A 14.5 inch touch panel on a robot's chest needs a rear housing, 50 a year, painted. Measure from the screen's front centre. The housing's outline is 356 by 220 mm. A front bezel ends 10 mm deep, and its six screw posts, at x 0 and ±150, y ±103, reach 14 mm deep and take 2.9 mm tapping screws with 5.5 mm heads. The panel is 336 by 194 mm down to 16.5 mm; behind that a box of 210 by 140 mm ends 25.8 mm deep and has four M4 threads on a 75 mm square. Its sockets lie at x 85, y 40 and at x -85, y 40 and 12. The flat chest wall begins 28 mm deep, and M4 screws come through it from behind into the panel. For the plugs it has two windows of 50 by 70 mm, centred at x ±85, y 25. A visitor may lean on the bezel with 100 N.

The panel's box ends 2.2 mm short of the chest wall, so the housing's floor is exactly 2.2 mm thick. The M4 screws then clamp it solidly between box and chest through four 4.5 mm holes: the panel hangs on its own threads. A visitor's 100 N on the bezel passes through six screws into this tray and from there to the clamped floor.

Sintered PA12 makes the tray without a mould. Its sides are 2.2 mm too, and start 0.2 mm behind the bezel for an even seam.

Each of the six screws stands in a 9 mm tube with a 4 mm floor, its head sunk from the rear, away from the visitor. The tubes clear the panel's edge by 1.5 mm. Two windows of 50 by 70 mm, centred 85 mm to each side and 25 above the middle, leave all three sockets open to plugs from behind.

The model, in CadQuery:

```python
"""Screen back."""

import cadquery as cq

SIDES = (1, -1)  # the robot's left (+x), then its right
CLEAR = {3: 3.4, 4: 4.5}
WELL_D = 6.6

SEAM = 0.2
SCREEN = (356, 220)
SCREEN_DEEP = 28
SCREEN_WALL = 2.2
SCREEN_SPLIT = 10
SCREEN_SCREWS = [(x, s * 103) for x in (-150, 0, 150) for s in SIDES]
VESA = [(s * 37.5, t * 37.5) for t in SIDES for s in SIDES]  # VESA 75, M4
SCREEN_WINDOWS, SCREEN_WINDOW = [(s * 85, 25) for s in SIDES], (50, 70, 12)  # in the chest and the screen's back, so that the plugs go straight in from inside the chest


def screen_block(inset, bottom, height):
    """The screen's rounded outline, drawn in by inset, as a block that stands on z = bottom."""
    return (
        cq.Workplane("XY", origin=(0, 0, bottom))
        .rect(SCREEN[0] - 2 * inset, SCREEN[1] - 2 * inset)
        .extrude(height)
        .edges("|Z")
        .fillet(7 - inset)
    )


def make_screen_back():
    floor = cq.Workplane("XY", origin=(0, 0, -SCREEN_DEEP))

    back = screen_block(0, -SCREEN_DEEP, SCREEN_DEEP - SCREEN_SPLIT - SEAM)
    back = back.faces("<Z").edges().fillet(2)
    back = back.cut(screen_block(SCREEN_WALL, SCREEN_WALL - SCREEN_DEEP, SCREEN_DEEP - SCREEN_WALL))

    # screw pillars, with wells for the heads
    pillars = (
        floor.workplane(offset=1)
        .pushPoints(SCREEN_SCREWS)
        .circle((WELL_D + 2.4) / 2)
        .extrude(SCREEN_DEEP - SCREEN_SPLIT - 5)
    )
    holes = floor.pushPoints(SCREEN_SCREWS).circle(CLEAR[3] / 2).extrude(SCREEN_DEEP - SCREEN_SPLIT)
    wells = floor.pushPoints(SCREEN_SCREWS).circle(WELL_D / 2).extrude(SCREEN_DEEP - SCREEN_SPLIT - 8)
    back = back.union(pillars).cut(holes).cut(wells)

    back = back.cut(floor.pushPoints(VESA).circle(CLEAR[4] / 2).extrude(4))

    width, height, radius = SCREEN_WINDOW
    windows = (
        floor.pushPoints(SCREEN_WINDOWS)
        .rect(width, height)
        .extrude(SCREEN_WALL)
        .edges("|Z")
        .fillet(radius)
    )
    return back.cut(windows)


result = make_screen_back()
```
